Floor of a 700 mm square satellite. Datum: centre of the underside; mm.

- Below: adapter lip, radius 220 to 252, 16 M6 threads at radius 230, the first 11.25 degrees from +X.
- Above, at height 25: 12 mm walls on x = ±164 (M5 at y = ±82, ±139, ±246; 4 mm dowels at ±237.5) and y = ±164 (M5 at x = ±82, ±139; dowels at ±73.5).
- Camera blades at (0, 82), (±82, -82): M5, and a 4 mm dowel 8.5 away, at (8.5, 82), (±88, -76).
- Pillars at (±328, ±328), height 53: M6, 12 mm pilots.
- Side panels 8 thick, outer faces at 350, from height 25.5; M6 at height 42, on the front (y = -350) at x = -195, 0, 97.5 and 195, on the other three sides at ±68 and ±208 from the middle.
- Front edge: 27 blind holes, 2.4 mm by 5 deep, 25 apart, at height 12.5.
- Through it: four camera hoods, 52 mm across, at (±41, ±41), with 56 mm barrels above height 21; 35 mm cable bundles at (±123, -123), in grommets for 44 mm holes.
- Antenna underneath at (41, 123): eight M3 at radius 37, the first toward +X; its lead goes up through a 13 mm hole in the middle.
- Load: 9.7 kN down; or 3.7 kN up with 3.7 kN sideways, 300 above.
- One a year.

Everything meets in this plate, so it should be one piece with all its seats cut from common datums. I mill it from 7075-T6 plate. The floor is 25 mm deep, with 3 mm ribs on an 82 mm grid that puts a crossing under the blades and most of the wall feet. Most pockets leave a 3 mm skin. Where the adapter's screws pass, the floor stays 20 mm thick, because there the whole load turns from the walls into the ring. Over the antenna it is 8 mm, for the M3 threads.

The worst adapter screw sees 4 x 1,100 / (16 x 0.46) + 3,700 / 16, about 830 N, which is little for an M6.

A rim 15.5 mm thick rises to 53 mm. It takes the panels' threads and the pillars' pilots, and the ledge outside it lets the panels finish flush at 350. Each wall drops with one dowel into a round hole and the other into a slot, so small errors in spacing don't jam it. The camera hoods get 60 mm holes, 4 mm clear all round.

The model, in CadQuery:

```python
"""Base plate. Its origin is the centre of its underside; BASE_Z, PANEL_BOTTOM, BASE_RIM_TOP and the bolt rows are heights from the ground, 235 lower."""

from math import cos, radians, sin
import cadquery as cq

CLEAR = {2: 2.4, 2.5: 2.9, 3: 3.4, 4: 4.5, 5: 5.5, 6: 6.6, 8: 9}  # clearance holes, ISO 273 medium
DOWEL_D = 4
DOWEL_BESIDE = 8.5
DOWEL_SLIP_D, DOWEL_SLOT, DOWEL_MOUTH = 4.03, (6, 4.1, 7), 0.5  # a wall's dowels drop into a hole and a slot, each with a lead-in
ADAPTER_BOLT_R = 230
HALF = 350
PANEL_T = 8
BASE_Z = 235
INNER = HALF - PANEL_T
PANEL_BOTTOM = 260
EDGE_HOLE_D, EDGE_HOLE_DEPTH, EDGE_HOLE_PITCH, EDGE_HOLES = 2.4, 5, 25, 27
LOW_ROW = 277
FRONT_LOW_BOLTS, SIDE_BOLTS = (-195, 0, 97.5, 195), (-208, -68, 68, 208)
GRID, RIB, SKIN, POCKET_R, SEAT_R, BAY_R = 82, 3, 2, 10, 30, 45
BASE_RIM_TOP = 288
BASE_RING_FLOOR = 20
WAY_D = 44
TOP_WAY_D = 13
PILOT_D = 12
PILOT_L = 3
LONG_FEET = (-3, -1, 1, 3)
CROSS_FEET = (-1, 1)
CORE_FOOT = 139  # each wall has a foot at the core's corners too, which closes the core just inside the adapter's lip
CORE_FEET = [(i * x, j * y) for x, y in ((2 * GRID, CORE_FOOT), (CORE_FOOT, 2 * GRID)) for i in (-1, 1) for j in (-1, 1)]
WALL_NODES = [(i * GRID, j * GRID) for i in (-2, 2) for j in LONG_FEET] + [(i * GRID, j * GRID) for i in CROSS_FEET for j in (-2, 2)] + CORE_FEET
CORNERS = [(i * 4 * GRID, j * 4 * GRID) for i in (-1, 1) for j in (-1, 1)]
CORE_CORNERS = [(i * 2 * GRID, j * 2 * GRID) for i in (-1, 1) for j in (-1, 1)]
BASE_WAYS = [(-123, -123), (123, -123)]
PATCH_SCREW_R = 37
NADIR_PATCH = (GRID / 2, 1.5 * GRID)  # the antenna under the plate, which looks the way of the cameras
FLEXURES = [(0, GRID, 0), (-GRID, -GRID, 135), (GRID, -GRID, 45)]
CAMERAS = [(i * GRID / 2, j * GRID / 2) for i in (-1, 1) for j in (-1, 1)]


def polar(r, angle):
    return r * cos(radians(angle)), r * sin(radians(angle))


def circle_of(r, count, start=0):
    return [polar(r, start + k * 360 / count) for k in range(count)]


def corners_of(x, y):
    return [(-x, -y), (x, -y), (x, y), (-x, y)]


def shifted(points, by):
    return [(x + by[0], y + by[1]) for x, y in points]


def level(z):
    return cq.Workplane("XY", origin=(0, 0, z))


def front(distance, z):
    """The upright front face: X along it, Y up, Z outward."""
    return cq.Workplane("XZ", origin=(0, -distance, z))


def holes(plane, points, d, length):
    """Cutters for holes along the plane's normal, or against it if the length is negative. Those of 3 and 6 are tapped M3 and M6; those of 4 take dowels."""
    return plane.pushPoints(points).circle(d / 2).extrude(length)


def cut_corner(x, y, half, crop):
    """Where a cut or rounding of a square's corner begins and ends, counterclockwise."""
    return ((x * half, y * (half - crop)), (x * (half - crop), y * half))[:: x * y]


def cropped(half, crop):
    """A square with its corners cut off."""
    return [p for x, y in corners_of(1, 1) for p in cut_corner(x, y, half, crop)]


def cells(columns, rows):
    """Centres of the pockets of an orthogrid."""
    return [((i - (columns - 1) / 2) * GRID, (j - (rows - 1) / 2) * GRID) for i in range(columns) for j in range(rows)]


def deck_pockets(centres, z, depth, seats=(), corners=CORNERS + CORE_CORNERS):
    """Orthogrid pockets. At the corners they take the bay's radius and leave a seat for the pillar or the core's feet; a larger radius leaves a seat at the crossings named."""
    half = (GRID - RIB) / 2
    pockets = level(z)
    for centre in centres:
        arcs = []
        for x, y in corners_of(1, 1):
            crossing = (centre[0] + x * GRID / 2, centre[1] + y * GRID / 2)
            radius = BAY_R if crossing in corners else SEAT_R if crossing in seats else POCKET_R
            arcs.append(shifted(cut_corner(x, y, half, radius), centre))
        pockets = pockets.moveTo(*arcs[-1][1])
        for start, end in arcs:
            pockets = pockets.lineTo(*start).tangentArcPoint(end, relative=False)
        pockets = pockets.close()
    return pockets.extrude(-depth)


def wall_dowels(feet):
    """Along a wall, beside its outer feet."""
    return [s * (feet[-1] * GRID - DOWEL_BESIDE) for s in (-1, 1)]


ADAPTER_BOLTS = circle_of(ADAPTER_BOLT_R, 16, 360 / 32)
WALL_FEET = (CROSS_FEET, LONG_FEET) * 2
WALL_DOWELS = [
    cq.Location((0, 0, 0), (0, 0, 1), 90 * k) * cq.Location((x, -2 * GRID, 0))
    for k, feet in enumerate(WALL_FEET)
    for x in wall_dowels(feet)
]  # of each pair, the second stands in a slot
FLEXURE_DOWELS = [shifted([polar(DOWEL_BESIDE, turn)], (x, y))[0] for x, y, turn in FLEXURES]
PATCH_SCREWS = circle_of(PATCH_SCREW_R, 8)


def make_base_plate():
    lip, rim = PANEL_BOTTOM - BASE_Z, BASE_RIM_TOP - BASE_Z
    bolted = [c for c in cells(8, 8) if any(max(abs(c[0] - x), abs(c[1] - y)) < GRID / 2 for x, y in ADAPTER_BOLTS)]
    dowelled = [(GRID * round(x / GRID), GRID * round(y / GRID)) for x, y, *_ in [*[p.toTuple()[0] for p in WALL_DOWELS], *FLEXURE_DOWELS]]
    slot_l, slot_w, slot_depth = DOWEL_SLOT

    bay = 8 * GRID - RIB
    base = (
        level(0).polyline(cropped(HALF, PANEL_T)).close().extrude(lip)
        .union(level(lip).rect(2 * INNER, 2 * INNER).extrude(rim - lip).edges("|Z").fillet(1))
        .cut(level(lip).rect(bay, bay).extrude(rim - lip).edges("|Z").fillet(BAY_R))
        .cut(holes(level(0), ADAPTER_BOLTS, CLEAR[6], lip))
        .cut(holes(level(0), WALL_NODES + [f[:2] for f in FLEXURES], CLEAR[5], lip))
        .cut(holes(level(0), FLEXURE_DOWELS, DOWEL_D, lip))
    )

    base = (
        base.copyWorkplane(level(lip))
        .pushPoints(WALL_DOWELS[::2])
        .cskHole(DOWEL_SLIP_D, DOWEL_D + 2 * DOWEL_MOUTH, 90)
    )
    base = base.cut(level(lip).pushPoints(WALL_DOWELS[1::2]).slot2D(slot_l, slot_w).extrude(-slot_depth))
    slots = [cq.Vector(*p.toTuple()[0]) + cq.Vector(0, 0, lip) for p in WALL_DOWELS[1::2]]
    base = (
        base.edges()
        .filter(lambda e: any((e.Center() - p).Length < slot_l / 2 + 0.1 for p in slots))
        .chamfer(DOWEL_MOUTH)
    )

    base = (
        base.cut(holes(level(0), CAMERAS, 60, lip))
        .cut(holes(level(0), BASE_WAYS, WAY_D, lip))
        .cut(holes(level(0), [NADIR_PATCH], TOP_WAY_D, PANEL_T))
        .cut(holes(level(0), shifted(PATCH_SCREWS, NADIR_PATCH), 3, PANEL_T))
        .cut(holes(level(0), CORNERS, CLEAR[6], rim))
        .cut(holes(level(rim), CORNERS, PILOT_D, -(PILOT_L + 0.5)))
        .cut(holes(level(0), CORNERS, 11, 15))
    )

    edge_holes = [((k - EDGE_HOLES // 2) * EDGE_HOLE_PITCH, 0) for k in range(EDGE_HOLES)]
    base = base.cut(holes(front(HALF, lip / 2), edge_holes, EDGE_HOLE_D, -EDGE_HOLE_DEPTH))
    for k, bolts in enumerate((FRONT_LOW_BOLTS, SIDE_BOLTS, SIDE_BOLTS, SIDE_BOLTS)):  # front, right, rear, left
        taps = holes(front(INNER, LOW_ROW - BASE_Z), [(x, 0) for x in bolts], 6, -(INNER - 4 * GRID + RIB))
        base = base.cut(taps.rotate((0, 0, 0), (0, 0, 1), 90 * k))

    return (
        base.cut(deck_pockets([c for c in cells(8, 8) if c not in [*bolted, NADIR_PATCH]], lip, lip - SKIN - 1, dowelled))
        .cut(deck_pockets([NADIR_PATCH], lip, lip - PANEL_T, dowelled))
        .cut(deck_pockets(bolted, lip, lip - BASE_RING_FLOOR, dowelled))
    )


result = make_base_plate()
```
